Each of a drone's four leg struts ends at a flat, slanting seat under the nylon hub, square to the strut. Your part joins the two. The strut is a 14 mm tube with a 3.2 mm cross hole, 15 mm from the seat, drilled in the direction in which the leg leans; its end stops 3 mm short of the seat. The hub has M4 inserts 15 mm either side of the strut's axis, square to the lean.

A hard landing pushes up with 88 N at the skid, which lies 142 mm to the side of the seat. Count on no help from other members. The recess round the seat is 43 mm long, square to the lean. Along the seat it reaches 11.5 mm from the strut's axis toward the hub's middle and 22 mm the other way. Wet grass and mud are normal. 400 a year.

The landing gives 88 N x 142 mm = 12.5 N m at the seat. A socket milled with its flange in one piece takes this without a weld or a loose joint, and 6061-T6 is strong enough.

The flange is 22 x 42 mm and 4 mm thick, inside the recess, with 4.5 mm holes for the M4 screws. It tilts about its long edge, 11 mm from the screws, so they share 1.1 kN. That load on inserts in nylon is the limit of the joint, not the bracket.

The boss is 24 mm high and bored 14.1 mm from 3 mm below the seat, which holds 21 mm of strut. Outside it is 20 mm round, with two flats 19 mm apart that seat the head and nut of the cross bolt. At the bolt hole the bending stress stays under 30 MPa.

The model, in FreeCAD:

```python
"""Leg bracket, drawn upside down: the face on the hub's seat is z = 0, the strut enters from +z, and the leg leans along x."""

import FreeCAD as App
import Part
from FreeCAD import Vector

LEAD_IN = 0.5
CLEAR = {2.2: 2.5, 2.5: 2.9, 3: 3.4, 4: 4.5, 5: 5.3}  # clearance holes by screw size
LEG_SLEEVE_D = 19
BRACKET_FLANGE, BRACKET_T, BRACKET_H, BRACKET_BOSS_D, BRACKET_FLOOR, BRACKET_BOLT, BRACKET_SCREW_Y, BRACKET_BORE = (42, 22), 4, 24, 20, 3, 15, 15, 14.1
TO_X = Vector(1, 0, 0)


def rims(shape, d):
    return [e for e in shape.Edges if isinstance(e.Curve, Part.Circle) and abs(e.Curve.Radius - d / 2) < 0.001]


def bracket_boss():
    width = BRACKET_BOSS_D + 1
    boss = Part.makeCylinder(BRACKET_BOSS_D / 2, BRACKET_H)
    return boss.common(Part.makeBox(LEG_SLEEVE_D, width, BRACKET_H, Vector(-LEG_SLEEVE_D / 2, -width / 2, 0)))


def bracket_flange():
    length, width = BRACKET_FLANGE
    flange = Part.makeBox(width, length, BRACKET_T, Vector(-width / 2, -length / 2, 0))
    return flange.makeFillet(6, [e for e in flange.Edges if e.BoundBox.ZLength > BRACKET_T / 2])


boss, flange = bracket_boss(), bracket_flange()
bracket = flange.fuse(boss).removeSplitter()
bracket = bracket.cut(Part.makeCylinder(BRACKET_BORE / 2, BRACKET_H, Vector(0, 0, BRACKET_FLOOR)))
top_rim = max(rims(bracket, BRACKET_BORE), key=lambda e: e.CenterOfMass.z)
bracket = bracket.makeChamfer(LEAD_IN, [top_rim])

holes = [Part.makeCylinder(CLEAR[4] / 2, BRACKET_T + 2, Vector(0, y, -1)) for y in (-BRACKET_SCREW_Y, BRACKET_SCREW_Y)]
holes.append(Part.makeCylinder(1.6, BRACKET_BOSS_D + 2, Vector(-BRACKET_BOSS_D / 2 - 1, 0, BRACKET_BOLT), TO_X))
bracket = bracket.cut(holes)

result = bracket
Part.show(result)
```
